Under a drone's plastic hatch, a satellite receiver with a built-in compass has to see the sky past two battery packs. The receiver is a 28 g disc, 42 mm across and 13 mm high, with a flat 40 mm underside for bonding; it stands over a 2 mm tray with a 3.4 mm hole for an M3 × 8 screw from below, and the packs beside it rise 62 mm above that tray. The support must not disturb the compass, has about 80 mm of height under the hatch for itself and the receiver, sees 3 g at landing, and is needed 200 times a year.

With the receiver 13 mm high, a 50 mm post brings its top to 63 mm, just over the packs. More height would only lengthen the lever under a vibrating compass.

The load is under 1 N, so an 8 mm stem is ample. Aluminium leaves the compass alone, which steel would not.

A disc bonded to a bare 8 mm end would have 50 mm² of glue. The stem therefore flares at 45 degrees into a 16 mm head with 201 mm². The flare needs no separate flange, and the whole post is turned from one bar, foot first.

The foot is tapped M3, 8 mm deep. The screw passes the 2 mm tray and uses 6 mm of that thread.

The model, in build123d:

```python
"""Antenna mast."""

from collections import namedtuple
from build123d import *

PITCH = {2: 0.4, 2.5: 0.45, 3: 0.5, 4: 0.7, 5: 0.8}
UP = (0, 0, 1)
DOWN = (0, 0, -1)
Bore = namedtuple("Bore", "at along d depth kind blind", defaults=("drill", False))  # kind: drill, tap or ream
RUN_OUT, POINT = 2, 0.3  # pitches drilled past a blind thread; height of a drill's point per diameter
MAST_H = 50
MAST_D = 8
MAST_HEAD = 16


def half_section(outside, inside=()):
    """Half the section of a round piece, from its outside and its inside (radius, z)."""
    inside = list(inside) or [(0, outside[0][1])]
    if inside[0][0] == 0:
        inside = [(0, outside[0][1])] + inside[1:] if len(inside) == 1 else [(0, outside[0][1])] + inside
    points = outside + (inside[::-1] if len(inside) > 1 else [(0, outside[-1][1]), inside[0]])
    return Face(Wire.make_polygon([(r, 0, z) for r, z in points]))


def bored(holes):
    """The room of drilled, reamed and tapped holes."""
    rooms = []
    for hole in holes:
        r, deep = hole.d / 2, hole.depth
        core = r - PITCH[hole.d] / 2 if hole.kind == "tap" else r
        floor = deep + RUN_OUT * PITCH[hole.d] if hole.kind == "tap" else deep
        wall = [(r, -0.5 if hole.kind != "tap" else 0), (r, deep)]
        if hole.blind and hole.kind == "tap":
            wall += [(core, deep), (core, floor)]
        end = (0, floor + 2 * POINT * core) if hole.blind else (0, deep)
        shape = Face(Wire.make_polygon([(x, 0, z) for x, z in [(0, wall[0][1]), *wall, end]]))
        rooms.append(Solid.revolve(shape, 360, Axis.Z).moved(Plane(hole.at, z_dir=hole.along).location))
    return rooms


def end_taps(size, depth, length):
    return [Bore((0, 0, 0), UP, size, depth, "tap", True), Bore((0, 0, length), DOWN, size, depth, "tap", True)]


MAST_OUT = [(MAST_D / 2 - 0.3, 0), (MAST_D / 2, 0.3), (MAST_D / 2, MAST_H - 6), (MAST_HEAD / 2, MAST_H - 2), (MAST_HEAD / 2, MAST_H)]
MAST_HOLES = end_taps(3, 8, MAST_H)[:1]
outside = MAST_OUT
inside = ()
holes = MAST_HOLES

with BuildPart() as piece:
    revolve(half_section(outside, inside), axis=Axis.Z)
    if holes:
        add(bored(holes), mode=Mode.SUBTRACT)

result = piece.part
```
